A gear motor's shaft drives this screw, which moves a brass nut with a 4 x 0.9 mm thread through 100 mm. Positions count forward from the rear face of a thrust bearing with 5 mm bore and 4 mm width, which must take the screw's load both ways. The gearbox face is at -1.4 mm, with a boss 4 mm across and 0.8 mm high. Its 3 mm shaft is 4.2 mm long, with a flat leaving 2.5 mm that starts 1 mm from the face; it may carry torque but no thrust. The nut's thread spans 8.9 to 19.9 mm with the rod in. A blind bore 4.5 mm wide limits the tip to 116.2 mm. The case leaves 8 mm across on both sides of the bearing. Loads are 60 N, or 350 N and 0.11 N m when jammed; greased, it must hold 60 N unpowered. 5,000 a year.

The lead angle at the 3.4 mm pitch diameter is 4.8°, below the greased friction angle of at least 6.6°, so the screw holds its load. It is headed from 304 wire of that diameter, and the thread is rolled up to 4 mm; turning so slender a thread would be slow. Only the hub is turned.

The hub has a 4.95 mm journal for the bearing, a 6.6 mm head behind it and a 3.2 mm clip groove before it. Head and clip each face one washer, so one bearing takes both directions.

A D socket slides on the motor's shaft. It stays 0.35 mm clear of the shaft's end, and a recess in the head clears the gearbox's boss by 0.25 mm, so no thrust reaches the gearbox.

The tip ends 0.3 mm before its limit, which leaves about 6.5 mm of thread in the nut at full stroke. There the screw is a 105 mm column with a core of about 2.9 mm, and buckles at about 600 N.

The part in build123d (millimetres):

```python
"""Lead screw 100.

Z points forward, and z = 0 is under the head, 0.05 mm behind the bearing's rear face.
BEARING_X is how far that face lies behind the case's front face; the tip stands LEAD_AHEAD + stroke before the case.
"""

from build123d import *

LEAD_IN = 0.3
BEARING_BORE = 5
BEARING_W = 4
BEARING_X = 12.1
CLIP_GROOVE = 3.2
CLIP_T = 0.6
LEAD_D = 4
LEAD_AHEAD = 3.8
SHANK_D = 3.4  # the thread's pitch diameter
HEAD_D, HEAD_L, RECESS_D, RECESS_L = 6.6, 1.1, 4.3, 0.8  # the recess clears the gearbox's boss
JOURNAL_D, HUB_PLAY, GROOVE_W, CLIP_LAND = BEARING_BORE - 0.05, 0.05, CLIP_T + 0.05, 1.2
NECK_CONE, PLAIN_L, TIP_CHAMFER = 0.6, 1, 0.5
D_PLAY, D_DEPTH = 0.06, 3.2  # the D hole for the gearbox shaft
D_MOUTH = 3.2  # through the head the hole is round, and clears the shaft where its flat ends
HUB_X, GROOVE_TO = BEARING_X + HUB_PLAY, HUB_PLAY + BEARING_W + CLIP_T
HUB_L = GROOVE_TO + CLIP_LAND
THREAD_FROM = HUB_L + NECK_CONE + PLAIN_L
SHAFT_D = 3
SHAFT_FLAT = 2.5


def half_section(*points):
    """The section of a round piece from (radius, z) points, to be revolved about Z."""
    with BuildSketch(Plane.XZ) as section:
        with BuildLine():
            Polyline(*points, close=True)
        make_face()
    return section.sketch


def screw_length(stroke):
    """From under the head to the tip."""
    return HUB_X + stroke + LEAD_AHEAD


def d_section():
    """The D of the gearbox shaft, with its play."""
    with BuildSketch() as hole:
        Circle((SHAFT_D + D_PLAY) / 2)
        with Locations((0, SHAFT_FLAT - (SHAFT_D - D_PLAY) / 2)):
            Rectangle(SHAFT_D + 1, SHAFT_D, align=(Align.CENTER, Align.MIN), mode=Mode.SUBTRACT)
    return hole.sketch


def screw_head():
    """(radius, z) of the head with the D hole's mouth and the recess, from the axis outward."""
    floor = RECESS_L - HEAD_L
    return [(0, 0), (D_MOUTH / 2, 0), (D_MOUTH / 2 + LEAD_IN, floor), (RECESS_D / 2, floor), (RECESS_D / 2 + LEAD_IN, -HEAD_L), (HEAD_D / 2, -HEAD_L)]


stroke = 100

tip, r, journal, groove = screw_length(stroke), LEAD_D / 2, JOURNAL_D / 2, CLIP_GROOVE / 2
section = half_section(*screw_head(), (HEAD_D / 2, 0), (journal, 0), (journal, GROOVE_TO - GROOVE_W), (groove, GROOVE_TO - GROOVE_W), (groove, GROOVE_TO),
                       (journal, GROOVE_TO), (journal, HUB_L), (SHANK_D / 2, HUB_L + NECK_CONE), (SHANK_D / 2, THREAD_FROM),
                       (r, THREAD_FROM), (r, tip - TIP_CHAMFER), (r - TIP_CHAMFER, tip), (0, tip))
with BuildPart() as screw:
    revolve(section, Axis.Z)
    extrude(Plane.XY.offset(-HEAD_L) * d_section(), HEAD_L + D_DEPTH, mode=Mode.SUBTRACT)

result = screw.part
```
